The engine bay of our tracked robot is closed by 4 mm steel sheets, and I need the cross bar that a sheet is screwed to. It spans the bay between two steel side plates whose inner faces are 860 mm apart. Measured from the middle of the bay, four M8 × 16 button screws come through the sheet at 130 and 400 mm to each side. The bar lies flat against the sheet's inner face.

It carries about 150 N of sheet, and the engine and tracks shake that with up to 3 g. Mud and wash water get at it. The sheets come off for service, and nobody can reach behind the bar with a spanner. We need three a year.

With no access from behind, the screws need their threads in the bar itself. That sets the thickness: at 10 mm an M8 has 1.25 diameters of thread, and the 16 mm screw, less 4 mm of sheet, reaches right through.

The bar is 860 × 50 × 10 mm in S235, cut by laser, with four M8 holes at ±130 and ±400 on its centreline. It is welded to the side plates at both ends and painted with them.

Taken as simply supported with all the load in the middle, 450 N × 860 / 4 = 97 Nm. The section modulus is 50 × 10² / 6 = 833 mm³, so the stress is 116 MPa, half of yield. The real load is spread and the welded ends help. The 50 mm width gives the sheet a flat land on both sides of the screws.

The model, in CadQuery:

```python
"""Rail. A cross bar under the engine hood or the grille; z = 0 is the outer face of that sheet."""

import cadquery as cq

HULL_X, HULL_T = 440, 10
INSIDE_X = HULL_X - HULL_T
GRILLE_T = 4
RAIL_XS = (-400, -130, 130, 400)

result = (
    cq.Workplane("XY", origin=(0, 0, -GRILLE_T - 10))
    .rect(2 * INSIDE_X, 50)
    .pushPoints([(x, 0) for x in RAIL_XS])
    .circle(8 / 2)
    .extrude(10)
)
```
